A robot's wrist body holds two motors and a tilting head. Origin on the tilt axis (Y); the forearm lies towards −X.

- Forearm: face x = −247, 100 across, bore 66 x 6 deep, O-ring at its mouth. Twelve M5 on 88, three at 15° steps about each of ±Y and ±Z; 5 mm dowel at y = 30.4, z = −30.4. Leads enter through the middle.
- Head: 101 wide, swings ±125°. Its 63 mm flange stands 105 out.
- Tilt gearbox, outside y = −59: pilot 70, flange 90, eight M4 on 81. Opposite bearing sleeve, y = 59: pilot 54, four M4 on 64.
- Motors, 60 square, 96 long, across the body: x = −132.5, plate at y = −47; x = −195, plate at y = 47. Plates screw on with M4 at (±9, ±36) from the shaft.
- Belts run outside y = ±66, under covers that meet the body at y = ±70, with M4 at x = −16 to −184 in steps of 42, z = ±48.5, and at (40, ±29).
- 450 N m at the forearm in an emergency stop. IP65. 400 a year.

The body is a fork in front and a motor bay behind, with a way through for the leads. Cores form that in one sand casting. A356 keeps the end of the arm light, and T6 treatment by the foundry suits the short threads.

The bay is 86 high and runs from x = −231 to −101. The two motors lie side by side in it with 2.5 mm between them. Lugs above and below take their plates. The roof is about 12 mm thick and thins to about 6 towards the neck.

The fork opens to 104, which leaves 1.5 mm on each side of the head. Its cheeks are 7 mm thick and tapped through for the M4 screws. The root is scooped out above and below, down to a 5 mm wall, which gives a tool wider than the flange more room at ±125°. The flange alone would clear the full root by about 15 mm. Pockets 11 mm deep beside the cheeks take belt and gearbox flange.

At the neck a short spigot centres the body. An emergency stop loads the worst of twelve M5 screws with 4 × 450/(12 × 0.088) = 1.7 kN, which their preload covers.

CAD program (FreeCAD, mm):

```python
"""Wrist body. A356-T6, for the short threads in neck and cheeks"""

import math
import FreeCAD as App
import Part
from FreeCAD import Vector

FOREARM = 925
PITCH = {4: 0.7, 5: 0.8}
TAP_DRILL = {4: 3.3, 5: 4.2}
DRILL_POINT = 0.3  # height of a 118 degree point, in diameters
PLAY = 0.04  # a pilot or shaft is this much under its bore
MILLED = 0.05  # a seat over 100, too wide for the boring head, is this much wider, and a milled spigot this much thinner
THIN_CORD_SEAT = 1.4


def polar(r, degrees):
    return r * math.cos(math.radians(degrees)), r * math.sin(math.radians(degrees))


def ring_of(d, count, start=0):
    return tuple(polar(d / 2, start + 360 * k / count) for k in range(count))


def clusters_of(d, count, each, step, start=0):
    return tuple(polar(d / 2, start + 360 * k / count + step * (j - (each - 1) / 2)) for k in range(count) for j in range(each))


def corners(x, y):
    return (x, y), (-x, y), (-x, -y), (x, -y)


def facing(way, x=0, y=0, z=0):
    """The placement at a point that looks along +X, -X, +Y, -Y, +Z or -Z. Its first axis is X, or Y if it looks along X."""
    normal = Vector(*(float(way[0] + "1") * (way[1] == axis) for axis in "XYZ"))
    first = Vector(0, 1, 0) if way[1] == "X" else Vector(1, 0, 0)
    return App.Placement(Vector(x, y, z), App.Rotation(first, normal.cross(first), normal, "ZXY"))


def slab(points, along):
    """Extrudes the polygon through the points."""
    return Part.Face(Part.makePolygon([*points, points[0]])).extrude(along)


def turned(plane, *profile):
    """Revolves (diameter, height) about the plane's normal."""
    points = [Vector(d / 2, 0, height) for d, height in profile]
    section = Part.Face(Part.makePolygon([*points, points[0]]))
    return section.revolve(Vector(0, 0, 0), Vector(0, 0, 1), 360).transformed(plane.toMatrix())


def holes(face, at, d, depth, kind, through=False):
    """Like holes in a face that looks out of the metal. kind: ream, tap, or gauge (reamed to the bottom)."""
    drill = TAP_DRILL[d] if kind == "tap" else d - 0.2
    # Depth of the drill's full diameter.
    drilled = depth + (0 if through or kind == "gauge" else 1.5 if kind == "ream" else 2.5 * PITCH[d])
    core = [(drill, -depth), (drill, -drilled)] if drilled > depth else []
    tip = -drilled - (0 if through else DRILL_POINT * drill)
    profile = [(0, 0), (d, 0), (d, -depth), *core, (0, tip)]
    return [turned(face * App.Placement(Vector(x, y, 0), App.Rotation()), *profile) for x, y in at]


def tapped(joint, at, size, length, grip):
    """Holes for socket screws. grip: from the joint face to the heads."""
    return holes(joint, at, size, math.ceil(length - grip + 1.6 * PITCH[size]), "tap")


def seat(face, d, depth, lead):
    """A bore in a face that looks out of the metal, and a chamfer at its mouth."""
    return turned(face, (0, 0), (d + 2 * lead, 0), (d, -lead), (d, -depth), (0, -depth))


# strain wave reducer with input shaft, size 20, crossed-roller bearing, 100:1
J5_UNIT_OUTER = 90
J5_UNIT_PILOT = 70

FOREARM_X1 = 678
CUFF_D = 100
CUFF_T = 12
WRIST_SPIGOT = 66
CUFF_PILOT = WRIST_SPIGOT - PLAY - MILLED
WRIST_X0 = FOREARM_X1 - FOREARM
WRIST_R, WRIST_SEAM, WRIST_SIDE, WRIST_ROOM = 55, 70, 91, 43
WRIST_TAPER_X, WRIST_TAPER = -186, 0.22
WRIST_BEND = 60
WRIST_DRAFT = math.tan(math.radians(1))
FORK_Y, FORK_X, CHEEK_Y = 52, -95, 59
SLOPE = ((-241, 50), (-203, WRIST_SIDE))  # the rear slope of body and covers, in plan
SLOPE_EDGE = 4
BAY_X0, BAY_X1 = -231, -101
PULLEY_TEETH = 18
BELT_PITCH = 5
J5_BELT, J6_BELT = 355, 480
J5_MOTOR_X, J6_MOTOR_X = ((PULLEY_TEETH * BELT_PITCH - belt) / 2 for belt in (J5_BELT, J6_BELT))
WRIST_MOTOR_Y = 47
MOTOR_PLATE_T = 4.76
EAR_W = 32
SLEEVE_PILOT = 54
J5_MOUNT = facing("-Y", 0, -CHEEK_Y)
SLEEVE_MOUNT = facing("+Y", 0, CHEEK_Y)
J5_MOTOR = facing("-Y", J5_MOTOR_X, -WRIST_MOTOR_Y)
J6_MOTOR = facing("+Y", J6_MOTOR_X, WRIST_MOTOR_Y)
WRIST_NECK = facing("-X", WRIST_X0)
COVER_ROW, COVER_NOSE = tuple((-16 - 42 * k, side * 48.5) for k in range(5) for side in (-1, 1)), tuple(polar(49.5, side * 36) for side in (-1, 1))
COVER_FACES = (facing("-Y", 0, -WRIST_SEAM), facing("+Y", 0, WRIST_SEAM))
FRONT = facing("+X")


def wrist_outline(y):
    """Wrist from the side, at one y: round about J5, tapering to the neck."""
    inset = abs(y) * WRIST_DRAFT
    r = WRIST_R - inset
    turn = math.atan(WRIST_TAPER)
    rear = WRIST_X0 + 4 + inset
    narrow = WRIST_R - WRIST_TAPER * (WRIST_TAPER_X - rear) - inset / math.cos(turn)
    bend_x, bend_z = WRIST_TAPER_X + WRIST_BEND * math.tan(turn / 2), WRIST_R - WRIST_BEND
    bend_r = WRIST_BEND - inset
    top = [Vector(bend_x - bend_r * math.sin(a), y, bend_z + bend_r * math.cos(a)) for a in (0, turn / 2, turn)]
    bottom = [Vector(p.x, y, -p.z) for p in reversed(top)]
    curves = [
        Part.LineSegment(Vector(0, y, r), top[0]),
        Part.Arc(*top),
        Part.LineSegment(top[2], Vector(rear, y, narrow)),
        Part.LineSegment(Vector(rear, y, narrow), Vector(rear, y, -narrow)),
        Part.LineSegment(Vector(rear, y, -narrow), bottom[0]),
        Part.Arc(*bottom),
        Part.LineSegment(bottom[2], Vector(0, y, -r)),
        Part.Arc(Vector(0, y, -r), Vector(r, y, 0), Vector(0, y, r)),
    ]
    return Part.Wire([curve.toShape() for curve in curves])


def pad_outline(y):
    inset = abs(y) * WRIST_DRAFT
    x0, x1, z0, z1 = -188 + inset, -154 - inset, WRIST_R - 8 + inset, WRIST_R + 1.5 - inset
    return Part.makePolygon([Vector(x, y, z) for x, z in ((x0, z0), (x1, z0), (x1, z1), (x0, z1), (x0, z0))])


def slope_x(y):
    (x0, y0), (x1, y1) = SLOPE
    return x0 + (x1 - x0) * (y - y0) / (y1 - y0)


def scoop(grown=0):
    """Room over and under the fork's root for a tool on the flange, at the ends of the tilt."""
    along = Vector(1, 0, -0.36).normalize()
    upper = Part.makeCylinder(88 / 2 + grown, 110, Vector(FORK_X, 0, 86) - along * 80, along)
    return [upper, upper.mirror(Vector(0, 0, 0), Vector(0, 0, 1))]


def wrist_body():
    parts = []
    for side in (-1, 1):
        parts.append(Part.makeLoft([wrist_outline(0), wrist_outline(side * WRIST_SEAM)], True, True))
        parts.append(Part.makeLoft([pad_outline(0), pad_outline(side * 20)], True, True))  # pad for the rating plate
    body = parts[0].multiFuse(parts[1:]).removeSplitter()
    for side in (-1, 1):
        plan = ((slope_x(30), side * 30), (slope_x(100), side * 100), (-280, side * 100), (-280, side * 30))
        body = body.cut(slab([Vector(x, y, -70) for x, y in plan], Vector(0, 0, 140)))
        # the upper and lower edges of the slope
        edges = [e for e in body.Edges if e.CenterOfMass.x < -210 and 52 < side * e.CenterOfMass.y < 67]
        body = body.makeFillet(SLOPE_EDGE, edges)
    neck = turned(FRONT, (0, WRIST_X0 - 5), (WRIST_SPIGOT - 1.2, WRIST_X0 - 5), (CUFF_PILOT, WRIST_X0 - 4.4), (CUFF_PILOT, WRIST_X0), (CUFF_D, WRIST_X0), (CUFF_D, -238), (CUFF_D - 18, -226), (0, -226))
    body = body.fuse(neck).removeSplitter()
    fork = Part.makeBox(80 - FORK_X, 2 * FORK_Y, 140, Vector(FORK_X, -FORK_Y, -70))
    fork = fork.makeFillet(8, [e for e in fork.Edges if e.BoundBox.ZLength > 100])
    body = body.cut(fork)
    for tool in scoop():
        body = body.cut(tool)
    return body.removeSplitter()


def wrist_room():
    """The bay of the two motors, with lugs for their plates, and the way in from the forearm."""
    rear = slope_x(WRIST_SEAM) + 7
    plan = ((BAY_X0, -51), (rear, -64), (rear, -WRIST_SEAM), (BAY_X1, -WRIST_SEAM), (BAY_X1, WRIST_SEAM), (rear, WRIST_SEAM), (rear, 64), (BAY_X0, 51))
    room = slab([Vector(x, y, -WRIST_ROOM) for x, y in plan], Vector(0, 0, 2 * WRIST_ROOM))
    for side in (-1, 1):
        wedge = ((-212.5, WRIST_ROOM), (BAY_X0 - 1, WRIST_ROOM - 4), (BAY_X0 - 1, 50), (-212.5, 50))
        room = room.cut(slab([Vector(x, -80, side * z) for x, z in wedge], Vector(0, 160, 0)))
    for tool in scoop(5):
        room = room.cut(tool)
    for motor in (J5_MOTOR, J6_MOTOR):
        for low in (-50, 31.5):
            lug = Part.makeBox(EAR_W, 18.5, 15, Vector(-EAR_W / 2, low, -15))
            lug = lug.makeFillet(3, [e for e in lug.Edges if e.BoundBox.ZLength > 10])
            room = room.cut(lug.transformed(motor.toMatrix()))
    way_in = turned(FRONT, (0, WRIST_X0 - 5), (56, WRIST_X0 - 5), (56, WRIST_X0 + 2), (74, BAY_X0 + 1), (0, BAY_X0 + 1))
    return room.fuse(way_in).removeSplitter()


def belt_way(side):
    """The pocket in each cheek, for the belt and a flange."""
    depth = WRIST_SEAM - CHEEK_Y
    low = CHEEK_Y if side > 0 else -WRIST_SEAM
    straight = Part.makeBox(12 - BAY_X1, depth, 2 * (WRIST_ROOM - 3), Vector(BAY_X1 - 12, low, -WRIST_ROOM + 3))
    round_end = Part.makeCylinder(J5_UNIT_OUTER / 2 + 1, depth, Vector(0, low, 0), Vector(0, 1, 0))
    return straight.fuse(round_end).removeSplitter()


wrist = wrist_body().cut(wrist_room())
for side in (-1, 1):
    wrist = wrist.cut(belt_way(side))
wrist = wrist.cut(seat(J5_MOUNT, J5_UNIT_PILOT, CHEEK_Y - FORK_Y, THIN_CORD_SEAT))
wrist = wrist.cut(seat(SLEEVE_MOUNT, SLEEVE_PILOT, CHEEK_Y - FORK_Y, THIN_CORD_SEAT))

drillings = []
for face in COVER_FACES:
    drillings += tapped(face, COVER_ROW + COVER_NOSE, 4, 16, 9)
drillings += holes(J5_MOUNT, ring_of(81, 8), 4, CHEEK_Y - FORK_Y, "tap", through=True)
drillings += holes(SLEEVE_MOUNT, ring_of(64, 4), 4, CHEEK_Y - FORK_Y, "tap", through=True)
for motor in (J5_MOTOR, J6_MOTOR):
    drillings += tapped(motor, corners(9, 36), 4, 12, MOTOR_PLATE_T)
drillings += tapped(WRIST_NECK, clusters_of(88, 4, 3, 15), 5, 20, CUFF_T)
drillings += holes(WRIST_NECK, (polar(43, 45),), 5, 12 / 2, "ream")
drillings += holes(facing("+Z", -118, -60, WRIST_R - 1), ((0, 0),), 5, 5, "tap")
# One of two holes, on either side of a joint, that take a two-pin gauge only when the axis is at zero
drillings += holes(facing("-Z", 0, -58, 1 - WRIST_R), ((0, 0),), 4, 5, "gauge")
wrist = wrist.cut(drillings)

result = wrist.removeSplitter()
Part.show(result)
```
